- One of two wheels on which a heavy steel ring turns slowly, in both directions.
- The ring's hardened track has radius 486 and is 20.1 wide. Take its inner edge as x = 0. Beside it, at x below 0, lie gear teeth whose tips are 1 mm lower.
- The wheel's axle is fixed, 522 from the ring's axis.
- Bearing: 6205-2RS, sealed on both sides, 25 × 52 × 15, standing from x = 0 to 15. The wheel must keep hold of its outer ring.
- Free space: a pocket 80 across, from x = -3 to 20.1.
- Radial load: 5.9 kN at most.
- Grinding dust and weld spatter fall on the track.
- 24 needed each year.

Axle and track leave a radius of 522 - 486 = 36, so the tread is 72. I make it 21 wide, from x = -2 to 19. It overlaps the gear by 2 mm but passes 1 mm above the tips.

With its 1 mm chamfer, 18 mm of tread bears on the track. That is 328 N/mm, or a contact pressure of about 600 N/mm². It calls for a hard surface, so the material is 42CrMo4, hardened and ground.

The bearing's outer ring turns with the wheel and would creep in a loose seat, so it is pressed into a 52 mm bore. A 2 mm lip stops it on one side and a circlip in a 55 mm groove on the other. The wall over the groove is still 8.5 mm.

Tread and seat are ground in one holding, which keeps them concentric.

The part in FreeCAD (millimetres):

```python
"""Roller. Its z runs along the brief's x, and z = 0, the lip's outer face, lies at x = -2."""

import FreeCAD as App
import Part
from FreeCAD import Vector

LEAD = 0.5  # lead-in chamfer of the bore; the tread's chamfers are twice that
BEARINGS = {6005: dict(d=47, w=12, groove=49.5, slot=1.85, clip=1.75), 6205: dict(d=52, w=15, groove=55, slot=2.15, clip=2)}
ROLLER_D = 72
ROLLER_W = 21
ROLLER_BEARING = 6205
LIP = 2

ROLLER_HELD = BEARINGS[ROLLER_BEARING]["w"]


def bearing_room(held, length, d, groove, slot, **_):
    """A bore along z: a lip, the seat of the bearings, the groove of a DIN 472 ring and a lead-in."""
    r, lip, clip = d / 2, d / 2 - 2.5, LIP + held
    return [
        Part.makeCylinder(lip, LIP),
        Part.makeCylinder(r, length - LEAD - LIP, Vector(0, 0, LIP)),
        Part.makeCylinder(groove / 2, slot, Vector(0, 0, clip)),
        Part.makeCone(r, r + LEAD, LEAD, Vector(0, 0, length - LEAD)),
    ]


def make_roller():
    roller = Part.makeCylinder(ROLLER_D / 2, ROLLER_W)
    rims = [e for e in roller.Edges if isinstance(e.Curve, Part.Circle)]
    roller = roller.makeChamfer(2 * LEAD, rims)
    for room in bearing_room(ROLLER_HELD, ROLLER_W, **BEARINGS[ROLLER_BEARING]):
        roller = roller.cut(room)
    return roller


result = make_roller()
Part.show(result)
```
